Needed: the top rail along each side of a driverless cart's frame. It ties the uprights together and holds the rail that carries the sloping front deck. Distances are along the cart from its middle, at the rail's axis.

- Uprights support it from below at 0 and at 320 mm to front and rear; the end ones are 28 mm in diameter.
- At 335 mm to the front it meets the deck's rail, a 20 mm tube with a 2 mm wall. That tube runs on forward, 13° downward, and its end is cut square.
- The load frame's side lies 14 mm inboard of the axis, and a panel 20 mm outboard. The panel ends 343 mm to the rear.
- Somebody may lean on it anywhere with 800 N.
- It is wiped daily with disinfectant. 40 a year.

Between two uprights, 800 N at mid-span gives at most 800 × 320 / 4 = 64 N m. A 20 mm tube with a 2 mm wall has a section modulus of 464 mm³, so the stress is 138 MPa, below the 205 or so at which 304 yields. It matches the deck's rail, so the two run into each other, and it clears the load frame by 4 mm.

The rail is straight, so it is only sawn. The deck's rail arrives with a square end, so the whole 13° is cut here. That makes the cut face an oval 20.5 mm high against a 20 mm circle, a step that the weld covers. The rear end is square, 334 mm from the middle and flush with the back of the last upright, and left open for a plug.

304 needs no coating against most disinfectants.

The model, in FreeCAD:

```python
"""Side rail. x runs to the rear from the cart's middle, along the rail's axis; y is up."""

import FreeCAD as App
import Part
from FreeCAD import Vector

WALL = 2
POST_Y = 320
POST_D = 28
RAIL_D = 20
BOW_Y, DECK_TILT = -335, 13
RAIL_END = POST_Y + POST_D / 2


def tube(d, wall, start, end):
    """A length of round tube along x."""
    base, axis = Vector(start, 0, 0), Vector(1, 0, 0)
    outer = Part.makeCylinder(d / 2, end - start, base, axis)
    inner = Part.makeCylinder(d / 2 - wall, end - start, base, axis)
    return outer.cut(inner)


waste = Part.makeBox(2 * RAIL_D, 2 * RAIL_D, 2 * RAIL_D, Vector(-2 * RAIL_D, -RAIL_D, -RAIL_D))
waste.rotate(Vector(0, 0, 0), Vector(0, 0, 1), DECK_TILT)
waste.translate(Vector(BOW_Y, 0, 0))

part = tube(RAIL_D, WALL, BOW_Y - RAIL_D, RAIL_END).cut(waste)

result = part
Part.show(result)
```
